Three SPZ belts drive our grinding spindle from a motor that turns at 1440 rpm with a pulley of 140 mm datum diameter. The spindle must turn at 1800 rpm. Design its pulley; we build 120 a year.

The spindle's end is a 1:5 taper, 55 mm in diameter at the large end, which is zero, and 45 mm at 50 mm. An M30 x 1.5 thread follows, for a nut of 50 mm diameter. The belts run at 12, 24 and 36 mm.

The bearing's fixed cap ends 4 mm before zero, on the large side, but its screw heads, on a 116 mm circle, reach 0.4 mm past zero. The belt guard comes within 73 mm of the axis.

The motor puts 20 N m on the spindle, and 45 N m while starting. The belts pull with 1400 N. Any shake here shows on the ground surface, so the pulley must run true and sit without play. It runs dry, under the guard.

The speeds ask for a datum diameter of 140 x 1440 / 1800 = 112 mm, which makes the outside 116 mm. At π x 0.116 x 30 = 11 m/s, cast iron serves well. The pulley is turned and then balanced.

It sits on the taper without a key, so it centres itself and has no play. At the mean radius of 24.9 mm, 45 N m needs 45 / 0.0249 = 1800 N of friction. With a coefficient of 0.1 the nut must press with about 1800 / 0.1 x (0.1 + 0.1) = 3.6 kN, which an M30 thread gives easily.

The bore narrows from 54.6 to 44.6 mm over 50 mm. The pulley therefore stands from 2 to 52 mm: 6 mm clear of the bearing cap and 1.6 mm clear of its screw heads, and 2 mm past the taper's small end. The nut thus always bears on the pulley, never on the spindle.

The three grooves are 11 mm deep, and their sides enclose 38 degrees. The narrower 34 degrees suit SPZ pulleys only up to 80 mm; at 112 mm the belts would bear on their top edges alone and wear. The grooves are 9.9 mm wide at the rim, which makes them 8.5 mm wide at the datum diameter.

The part in FreeCAD (millimetres):

```python
"""Spindle pulley. z runs along the spindle; the taper's large end, zero in the brief, is at z = 160."""

from math import radians, tan

import FreeCAD as App
import Part
from FreeCAD import Vector

TAPER_D = 55
PULLEY_TAPER = (160, 210)
PULLEYS, BELT_X, SPZ = (116, 144), (172, 184, 196), (9.9, 8, 11)  # 112 and 140 at the datum: 1800 rpm; top width, belt height, groove depth


def turned(profile):
    """A closed profile of (diameter, z), revolved about z."""
    points = [Vector(d / 2, 0, z) for d, z in profile]
    face = Part.Face(Part.makePolygon(points + points[:1]))
    return face.revolve(Vector(0, 0, 0), Vector(0, 0, 1), 360)


def cone(taper, z):
    return TAPER_D - (z - taper[0]) / 5 * (1 if taper[1] > taper[0] else -1), z


def vee_section(d, deep, z):
    top = SPZ[0] / 2
    bottom = top - deep * tan(radians(19))  # 38 degrees between the sides, for SPZ pulleys above 80
    return [(d, z - top), (d - 2 * deep, z - bottom), (d - 2 * deep, z + bottom), (d, z + top)]


def pulley(d, ends, edge=0.5):
    """A grooved pulley with a tapered bore. Both ends are chamfered."""
    start, end = ends
    profile = [cone(PULLEY_TAPER, start), (d - 2 * edge, start), (d, start + edge)]
    for x in BELT_X:
        profile += vee_section(d, SPZ[2], x)
    profile += [(d, end - edge), (d - 2 * edge, end), cone(PULLEY_TAPER, end)]
    return turned(profile)


ends = tuple(z + 2 for z in PULLEY_TAPER)
result = pulley(PULLEYS[0], ends)
Part.show(result)
```
